Each corner of an indoor quadcopter needs something to stand on that also meets walls before the propeller does. Heights are from the floor, radii from the motor's shaft, in mm.

- It mounts from below on a motor sleeve that tapers from 10.05 across at z 23.3 to 9.93 at z 17.6. Ribs on the sleeve stop it at z 23.3.
- Three windows, up to 45 degrees wide, pierce the sleeve's wall from z 12.2 to above z 23.3. One faces outward, the others lie 90 degrees to either side of it; the collar finds no seat there.
- On the side facing the craft's centre the sleeve has a keyway, 3.2 wide, open below and closed at z 19.7 by a bridge. The bridge's top is a ledge at z 21.7.
- The propeller is 65 across; its blades sweep z 7 to 10.2. It is pushed on the shaft after this part is fitted, and must be pulled off before this part can come down.
- The craft must meet a flat wall with this part first, also at 45 degrees to the arm.
- Reach: 47 at most.
- Load: the whole craft, up to 75 g, on one foot; bumps besides.
- Owners replace it without tools.

Yearly need: 200,000.

Fitting without tools means a snap, and bumps mean a material that bends: PA6, injection moulded.

A closed collar, 5.7 mm high, grips the sleeve with 0.04 mm of squeeze on a saddle and two narrow pads. Between them it is relieved by 0.35 mm, so it can bow like a spring when its 0.32 mm barb crosses the bridge. The barb's underside slopes, so a firm pull, an estimated 20 to 30 N, frees it. A 3 mm key in the keyway points the guard outward.

The stem passes over the blades and turns down 5 mm outside their tips. A 2 mm crossbar curves round the shaft through 63 degrees, so at 45 degrees to the arm its end still stands 6.5 mm beyond the blades. A foot below it reaches the floor.

With 0.74 N on the foot, the stem 20 mm from the shaft sees 0.74 x 19 = 14 N mm, roughly 8 MPa. Standing is easy; side knocks are the weak point of so slim a leg.

The model, in build123d:

```python
"""Guard."""

import functools
import math
from build123d import *

DRAFT = 1
BORE_DRAFT = 0.6
LEAD_IN = 0.3
MOTOR_D = 8.5
PLATE_TOP = 25.7
SLEEVE_D = 10.1
KEY_SLOT_W = 3.2
BRIDGE_Z, CATCH_Z = 19.7, 21.7  # a bridge across the keyway; its top is the ledge for the guard's barb
COLLAR_D, COLLAR_Z, COLLAR_TOP = 12.4, 17.6, 23.3
STEM_TOP = [(5.6, 22.1), (20, 18.6), (31, 16.4), (39.5, 15.6), (40.2, 4.4)]
STEM_UNDER = [(5.6, 17.7), (9, 17.7), (31, 14.5), (37.2, 13.8), (37.9, 4.4)]
STEM_W, KNEE_R = 2.5, 4.5
BAR_R, BAR_Z, BAR_T, BAR_SPAN = 39.2, 4.4, 2, 63
WEB_R = 2.6
FOOT = (2.5, 3.4)
ROOT_BLEND = [(5, 2.9), (8.4, 1)]  # half of its plan, from the collar to the stem
COLLAR_SEATS, COLLAR_TIGHT, COLLAR_RELIEF = [(0, 84), (144, 12), (-144, 12)], 0.04, 0.35
BARB, BARB_W, BARB_Z, BARB_SLOPE, KEY_W = 0.32, 1.3, CATCH_Z + 0.1, 55, KEY_SLOT_W - 0.2


def tan(degrees):
    return math.tan(math.radians(degrees))


def both_sides(half):
    """A whole outline from its half at positive x."""
    return [*half, *((-x, y) for x, y in reversed(half))]


def inset(points, by):
    """The polygon with each side moved inward."""
    turn = math.copysign(1, sum(a[0] * b[1] - a[1] * b[0] for a, b in zip(points, points[1:] + points[:1])))
    moved = []
    for before, corner, after in zip(points[-1:] + points[:-1], points, points[1:] + points[:1]):
        u, v = (Vector(corner) - Vector(before)).normalized(), (Vector(after) - Vector(corner)).normalized()
        shift = Vector(-u.Y - v.Y, u.X + v.X) * (turn * by / (1 + u.dot(v)))
        moved.append((corner[0] + shift.X, corner[1] + shift.Y))
    return moved


def outline(points, plane=Plane.XY, radius=0):
    with BuildSketch(plane) as sketch:
        Polygon(*points, align=None)
        if radius:
            fillet(sketch.vertices(), radius)
    return sketch.sketch


def drafted(points, start, end, draft=DRAFT, plane=Plane.XY):
    """A polygon extruded from start to end along the plane's normal; it narrows by the draft, or widens if that is negative."""
    with BuildPart() as prism:
        loft([outline(points, plane.offset(start)), outline(inset(points, abs(end - start) * tan(draft)), plane.offset(end))], ruled=True)
    return prism.part


def oblong(x0, x1, y0, y1):
    return [(x0, y0), (x1, y0), (x1, y1), (x0, y1)]


def pin(d, start, end, draft=BORE_DRAFT):
    """A round boss or core pin on the z axis, d across at start, narrowing toward end."""
    tip = d / 2 - abs(end - start) * tan(draft)
    return turned([(0, start), (d / 2, start), (tip, end), (0, end)])


def turned(profile):
    with BuildPart() as solid:
        revolve(outline(profile, Plane.XZ), Axis.Z)
    return solid.part


def across(profile, half, plane=Plane.YZ):
    """A side view extruded to both sides."""
    with BuildPart() as slab:
        extrude(outline(profile, plane), half, both=True)
    return slab.part


def sleeve_radius(z):
    return SLEEVE_D / 2 - (PLATE_TOP - z) * tan(BORE_DRAFT)


def collar_taper(play):
    """The sleeve's taper with that play on its radius, and a lead-in for the seats."""
    low, high = (sleeve_radius(z) + play for z in (COLLAR_Z, COLLAR_TOP))
    mouth = max(high, sleeve_radius(COLLAR_TOP) + LEAD_IN)
    return turned([(0, COLLAR_Z), (low, COLLAR_Z), (high, COLLAR_TOP - 2 * LEAD_IN), (mouth, COLLAR_TOP), (0, COLLAR_TOP)])


def collar_bore():
    """A little tight on its three seats, and free of the sleeve between them."""
    with BuildPart() as bore:
        add(collar_taper(COLLAR_RELIEF))
        for angle, wide in COLLAR_SEATS:
            with Locations(Rot(0, 0, angle - 90)):
                add(drafted(both_sides([(y * tan(wide / 2), y) for y in (MOTOR_D / 4, COLLAR_D)]), COLLAR_Z, COLLAR_TOP, BORE_DRAFT), mode=Mode.SUBTRACT)
        add(collar_taper(-COLLAR_TIGHT / 2))
    return bore.part


def barb_relief():
    """The shallow channel that runs up the collar to the barb's crest, and parts the key in two."""
    r = sleeve_radius(BARB_Z)
    return drafted(oblong(-r - COLLAR_RELIEF - 0.04, 1.5 - r, 0.03 - BARB_W / 2, BARB_W / 2 - 0.03), BARB_Z + BARB * tan(BARB_SLOPE), COLLAR_Z, -0.5)


def barb():
    """It runs free up the keyway. On the bridge it draws the collar oval, with 10 N and 2 % of strain; a pull of 20 to 30 N takes the guard off again."""
    r, back, crest = sleeve_radius(BARB_Z), COLLAR_RELIEF + 0.15, BARB_Z + BARB * tan(BARB_SLOPE)
    return across([(-r - back, BARB_Z - back * tan(BARB_SLOPE)), (BARB - r, crest), (BARB - r, crest + 0.25), (-r - 0.1, COLLAR_TOP), (-r - back, COLLAR_TOP)], BARB_W / 2, Plane.XZ)


def root_blend():
    """The stem widens into the collar, under a sloping face."""
    (near, wide), (far, narrow) = ROOT_BLEND
    with BuildPart() as blend:
        add(drafted([(near, -wide), (far, -narrow), (far, narrow), (near, wide)], STEM_UNDER[0][1], COLLAR_TOP))
        split(bisect_by=Plane((COLLAR_D / 2 - 0.2, 0, COLLAR_TOP - 0.1), z_dir=(1, 0, 1)), keep=Keep.BOTTOM)
    return blend.part


@functools.cache
def make_guard():
    with BuildPart() as stem:
        with BuildSketch(Plane.XZ):
            with BuildLine():
                over = FilletPolyline(*STEM_TOP, radius=[30, 30, KNEE_R])
                FilletPolyline(*STEM_UNDER, radius=[20, 30, KNEE_R - 1.8])
                Line(STEM_TOP[0], STEM_UNDER[0])
                Line(STEM_TOP[-1], STEM_UNDER[-1])
            make_face()
        extrude(amount=STEM_W, both=True)
        add(drafted(oblong(0, 2 * BAR_R, -STEM_W / 2, STEM_W / 2), BAR_Z, COLLAR_TOP, BORE_DRAFT), mode=Mode.INTERSECT)
        fillet([e for e in stem.edges() if over.distance_to((e.center().X, e.center().Z)) < 0.1 and abs(e.center().Y) > 0.5], 0.9)
    with BuildPart() as web:
        with BuildSketch(Plane.YZ.offset(BAR_R - 2)) as cross:
            with Locations((0, BAR_Z)):
                Rectangle(2 * WEB_R + FOOT[1], BAR_T - 0.4)
                Rectangle(STEM_W - 0.3, 2 * WEB_R + BAR_T)
            fillet(cross.vertices().sort_by_distance((0, BAR_Z))[:4], WEB_R)
        extrude(amount=4)
        add(turned([(BAR_R - 0.85, BAR_Z), (BAR_R - 0.6, BAR_Z - 4), (BAR_R + 0.4, BAR_Z - 4), (BAR_R + 0.85, BAR_Z), (BAR_R + 0.5, BAR_Z + 4), (BAR_R - 0.7, BAR_Z + 4)]), mode=Mode.INTERSECT)
    with BuildPart() as foot:
        with BuildSketch(Plane.XY.offset(BAR_Z)):
            with Locations((BAR_R - 0.15, 0)):
                RectangleRounded(*FOOT, 0.9)
        extrude(amount=-BAR_Z, taper=2)
        fillet(foot.edges().group_by(Axis.Z)[0], 0.5)
    with BuildPart() as guard:
        with BuildSketch(Plane.XZ.rotated((0, 0, -BAR_SPAN / 2))):
            with Locations((BAR_R, BAR_Z)):
                RectangleRounded(BAR_T, BAR_T, 0.8)
        revolve(axis=Axis.Z, revolution_arc=BAR_SPAN)
        add([stem.part, web.part, foot.part])
        add(pin(COLLAR_D, COLLAR_Z, COLLAR_TOP, DRAFT))
        add(root_blend())
        add(collar_bore(), mode=Mode.SUBTRACT)
        # the key that points the guard along its arm, and the barb that keeps it out of the propeller
        add(drafted(oblong(-SLEEVE_D / 2 - COLLAR_RELIEF - 0.1, -MOTOR_D / 2 - 0.25, -KEY_W / 2, KEY_W / 2), COLLAR_Z, BRIDGE_Z - 0.3, 3))
        add(barb_relief(), mode=Mode.SUBTRACT)
        add(barb())
    return guard.part


result = make_guard()
```
